- Job: cover the back-up batteries on the connector box at the foot of a welding robot, and come off for a battery change every few years.
- Datum: the box's machined top face, at the centre of its four M4 threads, which lie on 184 × 55 mm.
- Under the lid: a board of 150 × 56 mm, centred 8 mm to the left. With its cells it stands up to 25 mm above the face.
- Also to be covered: a lead opening of 22 × 42 mm, centred 79 mm to the right.
- The top face is 234 mm wide and 86 mm deep, and nothing may overhang it.
- Above: when the robot turns, the corners of its turret pass 35 mm above the face, over a strip that begins 27 mm from the datum on the robot's side. The lid and its screws must stay below them.
- Surroundings: grinding dust, weld spatter, now and then a boot. The joint is closed with liquid gasket.
- 300 a year.

The lid has to clear 25 mm of batteries and give the gasket a flat rim. I make it a sand casting in A356: at 300 a year the pattern is cheap, and walls, roof and screw bosses come in one piece without welds to seal.

It is 202 × 73 mm at the rim and 31 mm high, which leaves 4 mm under the turret's corners. The 4 mm roof leaves 27 mm inside. The sides are 4 mm thick too and lean by 1.2°, so that the pattern draws. The rim is cast with 3 mm of stock and faced flat for the gasket.

Four round bosses, 14 mm across at the roof, run down inside the corners to the box. They carry the screw force straight to the face, so the roof does not bend. They begin beyond the board's ends. Counterbores of 8 mm, 4 mm deep, sink the M4 heads flush. The top edges are rounded by 2 mm, and the lid is painted.

The model, in FreeCAD:

```python
"""Battery lid, drawn where it sits on the robot: the datum, at the centre of the four threads on the box's top face, is at x = 0, y = 226.5, z = 131. +x is to the right, +y away from the robot and +z up."""

import math
import FreeCAD as App
import Part
from FreeCAD import Vector

STOCK = 3
DRAFT = 1.2
CLEARANCE = 4.5
HEAD = (7, 3)  # ISO 4762: head, key
BOX_Z = (9, 131)
LID, LID_Y, LID_H, LID_WALL, LID_SCREWS = (202, 73), 226.5, 31, 4, (184, 55)


def corners(level, size, centre=(0, 0)):
    return [Vector(centre[0] + a * size[0] / 2, centre[1] + b * size[1] / 2, level) for a, b in ((-1, -1), (1, -1), (1, 1), (-1, 1))]


def outline(level, size, centre, radius, inset=0):
    """A rectangle with rounded corners; the inset also takes from their radius."""
    r = radius - inset
    middles = corners(level, (size[0] - 2 * radius, size[1] - 2 * radius), centre)
    arcs = [Part.makeCircle(r, p, Vector(0, 0, 1), a, a + 90) for p, a in zip(middles, (180, 270, 0, 90))]
    ways = [Vector(0, -r, 0), Vector(r, 0, 0), Vector(0, r, 0), Vector(-r, 0, 0)]
    edges = []
    for k in range(4):
        edges += [arcs[k], Part.makeLine(middles[k] + ways[k], middles[(k + 1) % 4] + ways[k])]
    return Part.Wire(edges)


def prism(size, centre, radius, start, end, draft=0, inset=0):
    """Extrudes an outline along an axis; with draft it narrows toward its end."""
    narrowing = abs(end - start) * math.tan(math.radians(draft))
    return Part.makeLoft([outline(start, size, centre, radius, inset), outline(end, size, centre, radius, inset + narrowing)], True, True)


def battery_lid_skin():
    foot, top = BOX_Z[1] - STOCK, BOX_Z[1] + LID_H
    lid = prism(LID, (0, LID_Y), 5, foot, top, DRAFT)
    lid = lid.makeFillet(2, [e for e in lid.Edges if e.CenterOfMass.z > top - 0.01])
    hollow = prism(LID, (0, LID_Y), 8, foot, top - LID_WALL, DRAFT, LID_WALL)
    height = top - LID_WALL - foot
    for p in corners(foot, LID_SCREWS, (0, LID_Y)):
        hollow = hollow.cut(Part.makeCone(14 / 2 - height * math.tan(math.radians(DRAFT)), 14 / 2, height, p))
    return lid.cut(hollow).removeSplitter()


lid = battery_lid_skin()

cuts = [Part.makeBox(LID[0] + 10, LID[1] + 10, STOCK, Vector(-(LID[0] + 10) / 2, LID_Y - (LID[1] + 10) / 2, BOX_Z[1] - STOCK))]
for seat in corners(BOX_Z[1] + LID_H - 4, LID_SCREWS, (0, LID_Y)):
    cuts.append(Part.makeCylinder((HEAD[0] + 1) / 2, 4, seat))
    cuts.append(Part.makeCylinder(CLEARANCE / 2, LID_H - 4 + 1, seat, Vector(0, 0, -1)))
for tool in cuts:
    lid = lid.cut(tool)

result = lid.removeSplitter()
Part.show(result)
```
